- Carries tank and electronics inside a cleaning robot; roofs its battery (x −662 to −332, |y| < 250). 200 yearly.
- x aft from axle, y right, z=0 underside.
- Posts, M8: x −705, −263, 105; y ±221.
- Full tank, 660 N, M8: x −630, −345; y ±185.
- Hoop, M4: x −330, −175, −20; y ±323.
- Hood brackets, M4 from below: x −660, −470; y ±322.4.
- Fan: three M6, 165 circle, (−185,150), first aft. Pipe clip, M4: (225,−173).
- Units, M4, centre and offsets: (−12,−55) ±40/±69; (−205,−55) ±45/±89; (135,−85) 0/±39; (135,40) 0/±29; (−222,−262), (−150,−262), (−50,−268) 0/±34; (−100,−268) 0/±29; (230,0), (−745,−215) 0/±44.
- Looms, hoses: (−810,0) 120×300; (−112,−45) 36×190; (−312,−279) 40×56; (30,−212) 46×46.
- Hatch magnets, 20 across: y ±341, z −14, x −630 to −390.
- Shell inside: y ±346, x −926 to 276, front bowed to radius 1096, corners 226 front, 116 rear.

So many things stand on this level that one plate with all their holes is simpler than a frame with brackets. It is 4 mm S235, laser cut, with M4 threads tapped straight into it, so units can be changed from above without a nut below.

The tank is the main load, between four posts 442 mm apart. As a plate held at its corners it sees at most 0.15 × 660 × 6 / 4² = 37 MPa, at the edges between them. It may sag by about 3 mm, which a plastic tank tolerates.

The outline follows the shell about 4 mm inside it. Each opening for looms and hoses has 14 mm corners, so that a rubber trim can go round it. None lies over the battery.

The magnets need upright steel at y = ±341. Two lips, 310 mm long, are folded down from the plate's own edges, with a relief at each end of the fold. The plate is powder coated and bolted, not welded, so it lifts out for repairs.

The model, in CadQuery:

```python
"""Mid floor. Lies on the posts and carries all that the dome hides, and roofs the battery; the hatches' magnets hold to its two lips."""

import math
import cadquery as cq

SIDES = (-1, 1)  # left, right; the right flank mirrors the left
BOND = 0.2
NOSE = -930
TAIL = 280
HALF = 350
NOSE_R, CORNER_R, TAIL_R = 1100, 230, 120
NOSE_FLAT = 5  # a land between the nose's three radii
WALL = 3.5
PANEL = 4
PLATE = 4
TUBE = 30
TAP, CLEAR = 4, 4.5  # the plate takes M4 screws: their thread and their clearance hole
RAIL_Y = 240
POST_X = (-705, -263, 105)
POST_Y = RAIL_Y - PLATE - TUBE / 2
HOOP_Y = 345
HOOP_SCREWS = [(x, s * (HOOP_Y - 22)) for x in (-330, -175, -20) for s in SIDES]
BRACKET_HOLE = 24
HOOD_BRACKETS = (-660, -470)
SUMP_BOLTS = [(x, s * 185) for x in (-630, -345) for s in SIDES]
DRAIN_AT = (-173, 629)
CAGE_AT = (-355, 150)
DRAIN_CLIP_X = 225
FAN_AT = (-185, CAGE_AT[1])
FAN_PCD = 165
WAYS = {"nose": ((-810, 0), 120, 300), "drives": ((-112, -45), 36, 190), "battery": ((-312, -279), 40, 56), "exhaust": ((30, -212), 46, 46)}  # through the mid floor
UNITS = {"Traction driver": ((-12, -55), (110, 150, 42), [(x, y) for x in (-40, 40) for y in (-69, 69)]),
         "Converter": ((135, -85), (74, 90, 32), [(0, -39), (0, 39)]),
         "Safety relay": ((135, 40), (90, 70, 46), [(0, -29), (0, 29)]),
         "Computer": ((-205, -55), (130, 190, 58), [(x, y) for x in (-45, 45) for y in (-89, 89)]),
         **{name: (centre, size, [(0, s * (size[1] / 2 - 6)) for s in SIDES]) for name, centre, size in (
             ("Contactor", (-222, -262), (54, 80, 70)), ("Second contactor", (-150, -262), (54, 80, 70)), ("Precharge resistor", (-100, -268), (30, 70, 20)),
             ("Minus bar", (-50, -268), (36, 80, 30)), ("Tail socket", (230, 0), (44, 100, 30)), ("Hood socket", (-745, -215), (44, 100, 30)), ("Nose socket", (-665, 0), (44, 100, 30)),
             ("Charge relay", (-700, -150), (60, 80, 46)), ("Brake release", (-560, -300), (50, 80, 40)), ("Charge socket", (-630, -290), (40, 70, 30)),
             ("Branch fuse", (-454, -300), (30, 70, 26)), ("Power fuse", (-421, -300), (30, 70, 26)), ("Charge fuse", (-388, -300), (30, 70, 26)), ("Main fuse", (-353, -300), (34, 80, 30)))}}
IN_NOSE = ("Nose socket", "Charge relay")
ON_TRAY = ("Brake release", "Charge socket", "Branch fuse", "Power fuse", "Charge fuse", "Main fuse")


def polar(r, angle, centre=(0, 0)):
    return centre[0] + r * math.cos(math.radians(angle)), centre[1] + r * math.sin(math.radians(angle))


def circle(d, count, start=0, centre=(0, 0)):
    """Points on a pitch circle."""
    return [polar(d / 2, start + 360 * k / count, centre) for k in range(count)]


NOSE_SWEEP = math.degrees(math.asin((HALF - CORNER_R) / math.hypot(NOSE_R - CORNER_R, NOSE_FLAT)) - math.atan2(NOSE_FLAT, NOSE_R - CORNER_R))
CORNER_X = polar(NOSE_FLAT, 90 - NOSE_SWEEP, polar(NOSE_R - CORNER_R, 180 - NOSE_SWEEP, (NOSE + NOSE_R, 0)))[0]

UNIT_SCREWS = {name: [(x + a, y + b) for a, b in spots] for name, ((x, y), _, spots) in UNITS.items()}
HOOD_FOOT_Y = HALF - WALL - BOND / 2
HOOD_SPOTS = [(x, s * (HOOD_FOOT_Y - BRACKET_HOLE)) for s in SIDES for x in HOOD_BRACKETS]

lip, x0, x1, y = HALF - PANEL - 5, -665, -355, HOOP_Y - 3
root = lip - 2 * PLATE
inset = HALF - y
nose_r, corner_r = NOSE_R - inset, CORNER_R - inset
nose_centre = (NOSE + NOSE_R, 0)
left_centre, right_centre = ((CORNER_X, s * (HALF - CORNER_R)) for s in SIDES)

# The plate, round at the nose and the tail
floor = (
    cq.Workplane("XY")
    .moveTo(TAIL - 8, -y)
    .lineTo(CORNER_X, -y)
    .threePointArc(polar(corner_r, 225 + NOSE_SWEEP / 2, left_centre), polar(corner_r, 180 + NOSE_SWEEP, left_centre))
    .lineTo(*polar(nose_r, 180 + NOSE_SWEEP, nose_centre))
    .threePointArc((NOSE + inset, 0), polar(nose_r, 180 - NOSE_SWEEP, nose_centre))
    .lineTo(*polar(corner_r, 180 - NOSE_SWEEP, right_centre))
    .threePointArc(polar(corner_r, 135 - NOSE_SWEEP / 2, right_centre), (CORNER_X, y))
    .lineTo(TAIL - 8, y)
    .close()
    .extrude(PLATE)
    .edges("|Z and >X")
    .fillet(TAIL_R - 8)
)

# The two lips, bent down between their reliefs
reliefs = (
    cq.Workplane("XY")
    .pushPoints([((x0 + x1) / 2, s * (root + 17)) for s in SIDES])
    .rect(x1 - x0 + 12, 40)
    .extrude(PLATE)
    .edges("|Z")
    .fillet(2)
)
flange = (
    cq.Workplane("YZ", origin=(x0, 0, 0))
    .moveTo(root - 6, PLATE)
    .lineTo(root, PLATE)
    .tangentArcPoint((2 * PLATE, -2 * PLATE))
    .vLine(-19)
    .hLine(-PLATE)
    .vLine(19)
    .tangentArcPoint((-PLATE, PLATE))
    .lineTo(root - 6, 0)
    .close()
    .extrude(x1 - x0)
)
floor = floor.cut(reliefs).union(flange).union(flange.mirror("XZ"))

for centre, w, h in WAYS.values():
    floor = floor.cut(cq.Workplane("XY").center(*centre).rect(w, h).extrude(PLATE).edges("|Z").fillet(14))

unit_taps = [p for name, spots in UNIT_SCREWS.items() if name not in IN_NOSE + ON_TRAY for p in spots]
for d, spots in (
    (9, [(x, s * POST_Y) for x in POST_X for s in SIDES] + SUMP_BOLTS),
    (CLEAR, HOOD_SPOTS),
    (6.6, circle(FAN_PCD, 3, 0, FAN_AT)),
    (TAP, HOOP_SCREWS + [(DRAIN_CLIP_X, DRAIN_AT[0])] + unit_taps),
):
    floor = floor.cut(cq.Workplane("XY").pushPoints(spots).circle(d / 2).extrude(PLATE))

result = floor
```
